- Closes the battery opening in a robot's rear connector panel, and carries the battery holder on its inner side.
- Panel: flat steel, 4 mm thick, upright. The opening is 66 mm wide and 34 mm high; its centre is the datum.
- Battery holder: 58 × 29 mm on its base, 29 mm deep, 65 g with its cell, self-adhesive. It must leave through the opening together with this part.
- Neighbours on the panel: screw heads whose tops lie 29 mm below the datum, and a socket flange 64 mm to one side.
- The owner's fitter changes the cell every few years, with one hand tool.
- Workshop dust and spatter; 300 needed a year.

The holder needs a flat, stiff base and the opening needs a lid, so one plate does both. Taking it off brings the battery out into the light, where the cell can be changed.

It is laser-cut from 2 mm S235, tumbled and powder coated. Nothing needs bending: the panel behind is flat, and the battery weighs only 65 g.

The plate is 96 × 48 mm. It overlaps the opening by 7 mm above and below, and its lower edge stays 5 mm clear of the screw heads. At the sides the overlap is 15 mm, which makes room for one M4 screw each, 82 mm apart. Two are enough for so light a part. Their 4.5 mm holes leave play for the coating. The corners have a 4 mm radius. The holder passes the opening with 4 mm to spare at each side and 2.5 mm above and below.

Two screws don't press the long edges tight against dust, so the rim is bedded in non-hardening flange sealant, with a fresh bead at each change of the cell.

The part in CadQuery (millimetres):

```python
"""Battery door, drawn in the frame of the robot's base: Z is up and +X points into the robot.

The opening's centre is at y = 62, z = 48, and the panel's outer face at x = -338."""

import math
import cadquery as cq


def polar(radius, angle, about=(0, 0)):
    return about[0] + radius * math.cos(math.radians(angle)), about[1] + radius * math.sin(math.radians(angle))


def ring(pitch_circle, count, first=0, about=(0, 0)):
    return [polar(pitch_circle / 2, first + 360 * k / count, about) for k in range(count)]


CLEARANCE = {3: 3.4, 4: 4.5, 5: 5.5, 6: 6.6, 8: 9, 10: 11, 12: 13.5, 16: 18}
BOX_BACK = -334
PANEL_T = 4
PANEL_X = BOX_BACK - PANEL_T
DOOR_AT = (62, 48)
DOOR = (96, 48)
DOOR_T = 2
DOOR_SCREWS = ring(82, 2, 0, DOOR_AT)

door = (
    cq.Workplane("YZ")
    .workplane(offset=PANEL_X - DOOR_T)
    .center(*DOOR_AT)
    .rect(*DOOR)
    .extrude(DOOR_T)
    .edges("|X")
    .fillet(4)
)
screw_holes = (
    cq.Workplane("YZ")
    .workplane(offset=PANEL_X - DOOR_T)
    .pushPoints(DOOR_SCREWS)
    .circle(CLEARANCE[4] / 2)
    .extrude(DOOR_T)
)

result = door.cut(screw_holes)
```
